Four cables and tubes, 8 to 12 mm thick, run down the side of a gantry's moving steel ram, and this part shields them from knocks and from catching on the frame. The ram's wall is 5 mm thick. Seen from the lines' middle, they spread 36 mm to either side and reach 55 mm out from the wall. They come from a cable chain whose bracket ends 1,311 mm above the ram's lower end, and must be free to turn off within 200 mm of that end. As the ram moves, a fixed switch bracket passes 59 mm behind the lines' middle, and a fixed gearbox passes 75 mm out from the ram's wall. The air is full of wood dust. The yearly need is 60.

The ram's own wall can serve as the fourth side, so a three-sided channel is enough. It is 110 mm wide, which leaves 4 mm to the switch bracket, and 70 mm deep, which leaves 13 mm outside the lines and 5 mm to the gearbox.

It begins 218 mm above the ram's lower end and is 1,042 mm long. At the top that leaves 51 mm below the chain's bracket, where the lines can be fed in and tied. Both ends are open, so dust falls through.

I make it from 2 mm S235 sheet, cut by laser and bent twice with a 2 mm inner radius. It is welded to the ram along its two free edges and has no holes or screws of its own.

The model, in CadQuery:

```python
"""Ram duct. The ram's wall is at x = 0 and the lines' middle at y = 0; the ram's lower end, without its 15 mm foot plate, is at z = 912."""

import cadquery as cq

RAM_DUCT_W, RAM_DUCT_D, RAM_DUCT_Z, RAM_DUCT_T = 70, 110, (1130, 2172), 2


def block(width, depth, radius):
    """A block against the ram's wall, with its two far upright edges rounded."""
    return (
        cq.Workplane("XY", origin=(-width, 0, RAM_DUCT_Z[0]))
        .box(width, depth, RAM_DUCT_Z[1] - RAM_DUCT_Z[0], centered=(False, True, False))
        .edges("|Z and <X")
        .fillet(radius)
    )


def make_ram_duct():
    outside = block(RAM_DUCT_W, RAM_DUCT_D, 2 * RAM_DUCT_T)
    inside = block(RAM_DUCT_W - RAM_DUCT_T, RAM_DUCT_D - 2 * RAM_DUCT_T, RAM_DUCT_T)
    return outside.cut(inside)


result = make_ram_duct()
```
